Two upright plates, 25 mm thick with 270 mm between them, carry a crane-like boom on a turning base; this piece ties them together at the back. Heights are from the base's top, x from the turning axis. The plates' rear edge leans from x = 400 at the bottom to 480 at 200 mm height and then rises straight. The boom's pin is 955 mm up and can be pushed sideways with 5 kN when the boom starts to turn. A lamp cable crosses between the plates at x = 445, 790 mm up. An angle sensor with two M6 screws, 70 mm apart, must stand on the piece. The site is wet, and 25 turrets are built a year.

Under a sideways push, two separate uprights lean over together. A plate set square between them and welded along both edges closes them into a frame that resists this in shear.

The piece is a plain rectangle of 15 mm S355, 270 x 570 mm, cut by laser. Its width is the gap itself, so it also spaces the uprights for welding. Set at x = 445, it can start 130 mm up, where the leaning edges have reached x = 452 and cover all but 0.5 mm of its thickness. It ends at 700 mm, clear of the lamp cable. At 5 kN its section of 270 x 15 mm sees about 1 MPa of shear, so the thickness serves welding and stiffness. Two M6 threads in the middle hold the sensor.

CAD program (CadQuery, mm):

```python
"""Turret web, drawn about its own middle, which lies at x = 445 from the turning axis and 415 above the base's top."""

import cadquery as cq

SIDES = (-1, 1)


def grid(u, v, centre=(0, 0)):
    """Four points u by v apart, or two if one of these is 0."""
    return sorted({(centre[0] + a * u / 2, centre[1] + b * v / 2) for a in SIDES for b in SIDES})


WEB_T = 15
CHEEK_GAP = 270
TURRET_WEB = (445, 130, 700)  # x, and from and to in z
SENSOR_BOLTS = grid(70, 0)

result = (
    cq.Workplane("YZ")
    .rect(CHEEK_GAP, TURRET_WEB[2] - TURRET_WEB[1])
    .pushPoints(SENSOR_BOLTS)
    .circle(6 / 2)
    .extrude(WEB_T / 2, both=True)
)
```
